The side of our commode needs a lower member between front and rear leg, under a plywood panel, with an ornamental lower edge in the Louis XV manner.

Take heights from the floor and lengths from the middle between the legs, which stand 340 mm apart. Each leg has a mortise 9.2 mm wide and 23 mm deep, from 360 to 404.2 mm high, centred 11 mm inside the leg's outer face, taken on the square post above the knee. The panel is 6 mm thick and centred on the same line. Its lower edge is at 404.5 mm, and it should show from 412 mm upward. The leg's knee swells outward from 387 mm down, and is 10 mm proud of the post at 350 mm. Below 350 mm the leg's face toward the apron curves away, so the apron should end there.

When the chest is pushed along the floor, each leg puts up to 210 N along the piece. It is painted with the case and lives in heated rooms. Two per chest, 400 a year.

Little force acts here, so the joints and the visible edge set the shape.

The apron is oak, sawn, tenoned and grooved, with the lower edge routed. A thickness of 22 mm, centred on the mortises, brings its face flush with the legs above the knee; below 387 mm the knee stands proud of it, by 10 mm at the lower corner. The grain runs from leg to leg, so its length hardly changes with the seasons.

The tenons are 9 mm thick, 22 mm long and 44 mm high. With two glued faces each, 210 N gives 210 / (2 x 22 x 44) = 0.1 MPa. Shoulders of 10 mm below and 8 mm above hide the mortise.

The upper edge has a groove 6.6 mm wide and 8 mm deep, which leaves 0.5 mm under the panel. Its floor is level with the tenon's top, so the groove can be cut straight through.

The lower edge is one smooth curve: 338 mm high in the middle, up to about 365 mm, and down to 350 mm at the knees. Some 45 mm of height is left at the narrowest place.

The model, in FreeCAD:

```python
"""Side apron."""

import FreeCAD as App
import Part
from FreeCAD import Vector

POST = 48
CASE_D = 436
SPAN = CASE_D - 2 * POST
FRAME_T = 22
SIDE_APRON_TOP = 412
TENON_T = 9
TENON_L = 22
SIDE_APRON_TENON = (360, 404)
GROOVE_W = 6.6  # takes EN 315 plywood, which is 5.4 to 6.4 thick
PANEL_D = 8
KNEE = [(387, 0, POST, 12, 1, 1), (368, 0, 54.5, 14, 7.5, 1), (350, 0, 58, 15, 10.5, 1)]
APRON_FOOT = KNEE[-1][0]
SIDE_WAVE = [(0, 338), (45, 347), (110, 365), (145, 361), (SPAN / 2, APRON_FOOT)]


def tenons(half, z):
    """A tenon at each end of a rail."""
    return [
        Part.makeBox(TENON_L, TENON_T, z[1] - z[0], Vector(x, -TENON_T / 2, z[0]))
        for x in (-half - TENON_L, half)
    ]


def side_edge():
    return [(-x, z) for x, z in SIDE_WAVE[:0:-1]] + SIDE_WAVE


points = [Vector(x, 0, z) for x, z in side_edge()]
wave = Part.BSplineCurve()
wave.interpolate(points)
outline = Part.makePolygon([
    points[-1],
    Vector(SPAN / 2, 0, SIDE_APRON_TOP),
    Vector(-SPAN / 2, 0, SIDE_APRON_TOP),
    points[0],
])
profile = Part.Face(Part.Wire([wave.toShape()] + outline.Edges))
apron = profile.extrude(Vector(0, -FRAME_T / 2, 0)).fuse(profile.extrude(Vector(0, FRAME_T / 2, 0)))
groove = Part.makeBox(SPAN, GROOVE_W, PANEL_D, Vector(-SPAN / 2, -GROOVE_W / 2, SIDE_APRON_TOP - PANEL_D))

result = apron.cut(groove).multiFuse(tenons(SPAN / 2, SIDE_APRON_TENON)).removeSplitter()
Part.show(result)
```
